- Carries the handle end of a roasting spit and keeps the other end from sliding out of its motor.
- Spit: 10 mm square bar, turning at 3 rpm.
- It turns in a notch in an upright 1.2 mm stainless sheet. The notch is open at the top, 19.2 mm wide, with a round bottom centred on the spit's axis.
- To take the spit out, the cook lifts it into a window 30 mm high above the notch, at whatever angle it has stopped. He draws it lengthwise through the window until it leaves the motor, then takes it out forwards.
- Outside the sheet, the grill's hood begins 13.9 mm from the sheet's middle.
- The collar must be fixed on the bar, and removable for washing.
- Load: up to 100 N, if a 10 kg roast sits close to this end.
- Hot fat and smoke; no oil.
- 2,000 a year.

At 3 rpm a plain groove running on the sheet's edge is bearing enough: 100 N on 19 × 1.2 mm is 4.4 MPa. So the collar is a grooved ring, turned from stainless 304 bar.

The groove is 19 mm across and 3 mm wide, which leaves 1.8 mm of end play on the sheet. Its two shoulders are 26 mm across and hold the spit lengthwise. They pass the 30 mm window with 4 mm to spare.

The bore is drilled 10.5 mm and broached to 10.2 mm square, so the broach cuts only the corners. Behind those corners 2.3 mm of metal remains under the groove.

The inner shoulder is 18.5 mm long to take an M5 thread. From the bar's flat to the outside is 13 - 5 = 8 mm, so an 8 mm set screw ends flush and nothing catches in the window at any angle. The outer shoulder is only 3.5 mm, which keeps it 8 mm clear of the hood at the end of its play.

The part in CadQuery (millimetres):

```python
"""Spit collar."""

import cadquery as cq

HUB_D = 26
HUB_PILOT = 10.5
HUB_SQUARE = 10.2
COLLAR_ZS, COLLAR_SCREW, GROOVE_DIA = (-20, -1.5, 1.5, 5), -13, 19  # z runs along the spit from the upright sheet's middle, plus toward the handle


def spit_hole(body, screw_z):
    """The broached square, and M5 for the screw that locks it."""
    screw = cq.Workplane("XZ").center(0, screw_z).circle(5 / 2).extrude(-HUB_D)
    return (
        body.faces(">Z").workplane(origin=(0, 0, 0))
        .hole(HUB_PILOT)
        .rect(HUB_SQUARE, HUB_SQUARE)
        .cutThruAll()
        .cut(screw)
    )


collar = cq.Workplane("XY")
for start, end, d in zip(COLLAR_ZS, COLLAR_ZS[1:], (HUB_D, GROOVE_DIA, HUB_D)):
    collar = collar.union(
        cq.Workplane("XY", origin=(0, 0, start)).circle(d / 2).extrude(end - start)
    )

result = spit_hole(collar, COLLAR_SCREW)
```
